The laser scanner needs a seat on the front of the sensor tower, one for each of 40 vehicles a year. It must stay steady while the vehicle shakes on stairs, or the map blurs.

The tower offers a horizontal 30 × 30 mm slot bar across its front. The slot along the middle of its front face takes M5 slot nuts anywhere. The scanner is 114 mm across and weighs 1.5 kg. It has three M6 threads in its base on an 80 mm circle, one of them straight ahead. Its axis must be 129 mm in front of the bar's face, and its base 53 mm below the bar's centreline, so that it fits under the camera above.

Design for shocks of five times gravity. Rain and mud reach it.

One folded strip reaches from the bar to the scanner: an upright leg on the bar's face, and a flat leg forward under the scanner. I laser-cut it from 5 mm 5052-H32, which folds without cracking at a 7.5 mm inner radius, and powder coat it.

Stiffness sets the thickness. The flat leg reaches 183 mm beyond the upright one, with the scanner's axis 124 mm out, and sags about 0.13 mm there under the scanner's weight; the bending of the upright leg about doubles that. In 3 mm sheet it would sag 4.6 times as much. Strength is ample: at five times gravity the fold sees 1.5 × 9.81 × 5 × 0.124 = 9.1 N m, or 22 MPa over a 100 × 5 mm section.

The upright leg covers the full 30 mm height of the bar, so it sits square. Two 5.5 mm holes 70 mm apart take the screws into the slot. Three 6.6 mm holes on the 80 mm circle take the scanner from below. At 100 mm wide, the strip leaves 15 mm from the outer hole centres to its edge.

CAD program (OpenSCAD, mm):

```openscad
/*
Lidar shelf, where it stands on the vehicle: x forward and z up from the axis of the track sprockets.

The bar's front face is at x = 185, and its centreline at z = 861.
*/

$fn = 96;

BAR = 30;
BRACKET_T = 5;
BRACKET_R = 7.5;
PLATFORM_Z = 846;
PLATFORM_X = [-90, 185];
LIDAR_X = 314;
LIDAR_Z = 808;
LIDAR_D = 114;
LIDAR_PCD = 80;
LIDAR_SHELF_W = 100;
LIDAR_SCREWS_Y = [-35, 35];
CLEAR = [[3, 3.4], [4, 4.5], [5, 5.5], [6, 6.6], [8, 9.0], [10, 11.0]];
eps = 0.01;

function polar(r, angle, about = [0, 0]) = about + r * [cos(angle), sin(angle)];

function ring_of(pcd, count, start = 0) =
    [for (k = [0 : count - 1]) polar(pcd / 2, start + 360 * k / count)];

// Points along a quarter turn or other arc, from angle a to angle b.
function arc(r, a, b, about, steps = $fn / 4) =
    [for (k = [0 : steps]) polar(r, a + (b - a) * k / steps, about)];

// The section of an L-shaped strip, folded from the top of its upright leg to the end of its level leg.
module folded(top, corner, end, t, radius) {
    centre = corner + [t + radius, t + radius];
    polygon(concat(
        [top],
        arc(radius + t, 180, 270, centre),
        [end, end + [0, t]],
        arc(radius, 270, 180, centre),
        [top + [t, 0]]
    ));
}

module drilled(d, depth) {
    translate([0, 0, -depth - eps])
        cylinder(d = d, h = depth + 2 * eps);
}

LIDAR_PATH = [
    [PLATFORM_X[1], PLATFORM_Z + BAR],
    [PLATFORM_X[1], LIDAR_Z - BRACKET_T],
    [LIDAR_X + LIDAR_D / 2 + 2, LIDAR_Z - BRACKET_T]
];
LIDAR_SCREWS = ring_of(LIDAR_PCD, 3);

module shelf() {
    difference() {
        rotate([90, 0, 0])
            linear_extrude(height = LIDAR_SHELF_W, center = true)
                folded(LIDAR_PATH[0], LIDAR_PATH[1], LIDAR_PATH[2], BRACKET_T, BRACKET_R);

        // Screws into the bar
        for (y = LIDAR_SCREWS_Y)
            translate([PLATFORM_X[1] + BRACKET_T, y, PLATFORM_Z + BAR / 2])
                rotate([0, 90, 0])
                    drilled(lookup(5, CLEAR), BRACKET_T);

        // Screws into the lidar
        for (p = LIDAR_SCREWS)
            translate([LIDAR_X + p[0], p[1], LIDAR_Z])
                drilled(lookup(6, CLEAR), BRACKET_T);
    }
}

shelf();
```
